A robot's wrist swings in a fork. On one side, this part is the fixed journal on which the wrist turns, and it also holds the swing gear. Depths are from the fork's outer face inward.

- Fork: a recess 80.2 mm across and 5 deep, with eight M3 threads on a 72 mm circle, then a 64 mm bore to the fork's inner face at 15 mm.
- Wrist: a lip seal for a 64 mm shaft at 17 to 21 mm, then a bearing 60 × 78 × 10 at 21 to 31 mm. Its outer ring is pressed into the wrist, and this part is pushed in after it.
- Gear: a fixed ring 60 mm across seats at 11.6 mm with twelve M3 screws on a 54 mm circle. Its rotating cup, 43 mm across, reaches on inward to 33 mm.
- Grease must not pass the ring's seat.
- Torque 43 N m peak, 87 N m in a collision.
- 300 a year.

Journal, seal track and gear seat must share one axis, which makes this a turned sleeve. I choose C45 because M3 threads hold better in steel than in aluminium and the lip rubs on it.

The outside steps down inward: an 80 mm flange 5 mm thick, 63.98 mm through the fork's bore and under the seal, and 59.98 mm for the bearing. The outer ring is the pressed one, so the inner ring slides on with 0.02 mm of play.

Eight M3 at about 3 kN hold the flange by friction: 8 × 3,000 × 0.15 × 0.036 = 130 N m, above the 87 N m of a collision.

Inside, a 60 mm bore centres the gear's ring on a shoulder with twelve M3 threads. A recess 48 mm wide and 0.75 deep, inside the screws, takes an O-ring. Below it the 45 mm bore clears the cup by 1 mm all round and leaves 7.5 mm of wall under the bearing.

CAD program (CadQuery, mm):

```python
"""Bend carrier. z runs outward along the swing axis from the wrist's centre; the fork's outer face is at z = 54, so a depth is 54 - z."""

import math
import cadquery as cq

DRILL_POINT = 140
LEAD_IN = 0.5
SMALL_LEAD_IN = 0.3  # on the edges of the narrow steps
SLIDING_FIT = 0.02  # the play of a ball bearing's other ring
PITCH = 0.5  # M3
SPLINE_D = 60
SPLINE_PCD = 54
CUP_DEPTH = 21.4
FOREARM_HALF = 54
CARRIER_PCD = 72
BEND_FLOOR = 21
BEND_SEAT = BEND_FLOOR + CUP_DEPTH
SPLINE_RING_SEAT = (48, 0.75)

START = 23
BEARING_R = (60 - SLIDING_FIT) / 2
BODY_R = 63.98 / 2
FLANGE_R = 80 / 2
BORE_R = 45 / 2
RING_R = SPLINE_RING_SEAT[0] / 2
RING_FLOOR = BEND_SEAT - SPLINE_RING_SEAT[1]
SPLINE_R = SPLINE_D / 2

# The (radius, z) corners of the turned piece, anticlockwise, with a lead-in on every outer edge
section = [
    (BEARING_R - LEAD_IN, START),
    (BEARING_R, START + LEAD_IN),
    (BEARING_R, 33),
    (BODY_R - LEAD_IN, 33),
    (BODY_R, 33 + LEAD_IN),
    (BODY_R, 49),
    (FLANGE_R - LEAD_IN, 49),
    (FLANGE_R, 49 + LEAD_IN),
    (FLANGE_R, FOREARM_HALF - LEAD_IN),
    (FLANGE_R - LEAD_IN, FOREARM_HALF),
    (SPLINE_R + LEAD_IN, FOREARM_HALF),
    (SPLINE_R, FOREARM_HALF - LEAD_IN),
    (SPLINE_R, BEND_SEAT),
    (RING_R + SMALL_LEAD_IN, BEND_SEAT),
    (RING_R, BEND_SEAT - SMALL_LEAD_IN),
    (RING_R, RING_FLOOR),
    (BORE_R + SMALL_LEAD_IN, RING_FLOOR),
    (BORE_R, RING_FLOOR - SMALL_LEAD_IN),
    (BORE_R, START + LEAD_IN),
    (BORE_R + LEAD_IN, START),
]
carrier = cq.Workplane("XZ").polyline(section).close().revolve(360, (0, 0), (0, 1))

# Carrier holes, through the flange
carrier = (
    carrier.faces(">Z")
    .workplane(origin=(0, 0, FOREARM_HALF))
    .polarArray(CARRIER_PCD / 2, 22.5, 360, 8)
    .hole(3.4, 6)
)

# Bend spline taps: the thread, and the pilot drill that goes before it
tap_d, tap_depth = 3, 6
pilot_d, pilot_depth = tap_d - PITCH, tap_depth + 2 * PITCH
drill_point = pilot_d / 2 / math.tan(math.radians(DRILL_POINT / 2))
tap = (
    cq.Workplane("XZ")
    .polyline([
        (0, 0),
        (tap_d / 2, 0),
        (tap_d / 2, -tap_depth),
        (pilot_d / 2, -tap_depth),
        (pilot_d / 2, -pilot_depth),
        (0, -pilot_depth - drill_point),
    ])
    .close()
    .revolve(360, (0, 0), (0, 1))
    .val()
)
taps = (
    cq.Workplane("XY", origin=(0, 0, BEND_SEAT))
    .polarArray(SPLINE_PCD / 2, 0, 360, 12)
    .eachpoint(lambda loc: tap.moved(loc), useLocalCoordinates=True)
)

result = carrier.cut(taps)
```
